- Closes the magnetic circuit behind the magnets of a small outrunner motor, and holds them against centrifugal force.
- Upper end: pressed over an aluminium spigot, 17.02 mm in diameter, 1.6 mm long and 0.8 mm in wall, up to a flange 18.6 mm across.
- Twelve magnets, 3 x 5 x 0.8 mm and 0.09 g each, line the bore directly below the spigot, with alternate poles.
- They run round a 15 mm stator, so the bore must stay round and true.
- Below: the motor's fixed feet, 9.2 mm under the flange.
- Speed: 38,000 rpm with the propeller, 60,500 rpm without it on a full battery.
- Outdoors, in damp grass at times.
- Four in each craft, 24,000 a year. Rotor weight slows the craft's response.

The ring has to be magnetic, so it is mild steel, nickel plated against rust. Steel tube already has most of the hole, so the ring is bored, turned and parted in one chucking, which keeps bore and outside concentric.

Wall thickness is a trade between flux and weight. At 0.8 mm I estimate 1.6 T in the steel, just short of saturation; this is to be confirmed on a motor. It also brings the outside flush with the 18.6 mm flange.

At 60,500 rpm the ring's own mass gives 7,850 x 0.0089² x 6,330² = 25 MPa and the magnets add about 9 MPa. The press fit, 0.02 mm on 17.0 mm, adds about 60 MPa if the spigot gives as a free ring, but nearly 250 MPa if it stays rigid. Yield is 235 MPa, so the fit must be tried.

The height is 7.5 mm: 1.6 mm on the spigot, 5 mm behind the magnets and 0.9 mm beyond them. That stays 1.7 mm above the feet. A shallow taper at the upper end of the bore starts the press straight.

The part in CadQuery (millimetres):

```python
"""Rotor flux ring. Its lower end lies at z = 0 and the flange at z = 7.5; RING_Z and CAP_FLANGE_Z are heights above the underside of the motor's feet."""

import cadquery as cq

BELL_D = 18.6
RING_Z = 5.2
CAP_FLANGE_Z = 12.7
RING_WALL = 0.8  # carries half a pole's flux at about 1.6 T
PRESS_LEAD = 0.15
RING_BORE = BELL_D - 2 * RING_WALL


def revolved(profile):
    """A solid of revolution about z through points (radius, z)."""
    return cq.Workplane("XZ").polyline(profile).close().revolve(360, (0, 0), (0, 1))


r, bore, height = BELL_D / 2, RING_BORE / 2, CAP_FLANGE_Z - RING_Z

result = revolved([(bore, 0), (r, 0), (r, height), (bore + PRESS_LEAD, height), (bore, height - 2 * PRESS_LEAD)])
```
